Two of these side links join the upper and lower halves of an artificial knee, one on each face. Each holds two hollow 10 mm axles, parallel and 52.8 mm apart, whose ends reach up to 5 mm into the link from the knee side. The axles are pressed into one link with 0.03 mm of interference, and slide in the other with 0.02 mm of play. An M6 screw runs through each axle and pulls the link inward with 340 N, against a bronze bush 15 mm across that it rubs on as the knee bends. On the outer face it bears through a button head 10.5 mm across or a disc spring of 12.5. The same piece must serve both sides. Each link takes 6.2 kN of compression in a stumble and 5.5 kN of tension when the folded leg is leaned on. Soft foam lies outside, so nothing may be sharp. Sweat is present, and 600 are needed a year.

I mill the link from tempered stainless 420, which is strong enough to stay slim. Sweat can pit this steel, so the link is polished and passivated, and wiped clean and dry at each service.

It is 6.5 mm thick. Each eye has a 10 mm seat, 5 mm deep, bored from the inner face, and then a 6.4 mm hole for the screw. The 1.5 mm floor left between them passes the screw's pull into the link. Blind seats also hide the axle ends, and because the piece is symmetrical it fits either side. Every seat is bored to between 10.00 and 10.01 mm; the axle's two ends differ in size, to press or to slide.

Between the eyes it narrows to 10 mm, blended with 12 mm radii. That section is about 63 mm², so 6.2 kN gives 98 MPa of direct stress, with some bending on top because the axles enter from one face. Yield is 600.

The eyes are 17 mm across. Rounding the outer edge by 2 mm spares the foam and still leaves a flat of 13 mm, just enough for the 12.5 mm disc spring.

The part in FreeCAD (millimetres):

```python
"""Front link. z = 0 is the face toward the knee."""

import math
import FreeCAD as App
import Part
from FreeCAD import Vector

SMALL_LEAD = 0.3
UF = (0, 0)  # upper front
LF = (17, -50)  # lower front
LINK_T = 6.5
LINK_BOSS_R = 8.5
LINK_W = 10
LINK_BLEND = 12
LINK_EDGE = 2
LINK_SEAT = 5  # depth of the axle in the link
LINK_NECK = 13
LINK_LENGTH = math.dist(UF, LF)
AXLE_D = 10
AXLE_BORE = 6.4


def round_discs(*discs):
    """A face whose edge runs anticlockwise round discs (x, y, radius). A negative radius is a hollow, 0 a corner."""
    following = discs[1:] + discs[:1]
    spans = []
    for (ax, ay, ar), (bx, by, br) in zip(discs, following):
        way = math.atan2(by - ay, bx - ax) - math.acos((ar - br) / math.hypot(bx - ax, by - ay))
        out = Vector(math.cos(way), math.sin(way), 0)
        spans.append((Vector(ax, ay, 0) + out * ar, Vector(bx, by, 0) + out * br, way))
    edges = []
    for (a, b, way), (c, _, next_way), (x, y, r) in zip(spans, spans[1:] + spans[:1], following):
        edges.append(Part.LineSegment(a, b).toShape())
        if (c - b).Length > 1e-6:
            turn = (next_way - way) % (2 * math.pi)
            if r < 0:
                turn -= 2 * math.pi  # a hollow is followed clockwise
            middle = way + turn / 2
            on_arc = Vector(x, y, 0) + Vector(math.cos(middle), math.sin(middle), 0) * r
            edges.append(Part.Arc(b, on_arc, c).toShape())
    return Part.Face(Part.Wire(edges))


def front_link_outline():
    y = LINK_W / 2 + LINK_BLEND
    return round_discs((0, 0, LINK_BOSS_R), (LINK_NECK, -y, -LINK_BLEND), (LINK_LENGTH - LINK_NECK, -y, -LINK_BLEND), (LINK_LENGTH, 0, LINK_BOSS_R), (LINK_LENGTH - LINK_NECK, y, -LINK_BLEND), (LINK_NECK, y, -LINK_BLEND))


link = front_link_outline().extrude(Vector(0, 0, LINK_T))
link = link.makeFillet(LINK_EDGE, [e for e in link.Edges if e.CenterOfMass.z > LINK_T - 0.01])
for x in (0, LINK_LENGTH):
    centre = Vector(x, 0, 0)
    link = link.cut(Part.makeCylinder(AXLE_D / 2, LINK_SEAT, centre))
    link = link.cut(Part.makeCone(AXLE_D / 2 + SMALL_LEAD, AXLE_D / 2, SMALL_LEAD, centre))
    link = link.cut(Part.makeCylinder(AXLE_BORE / 2, LINK_T, centre))

result = link
Part.show(result)
```
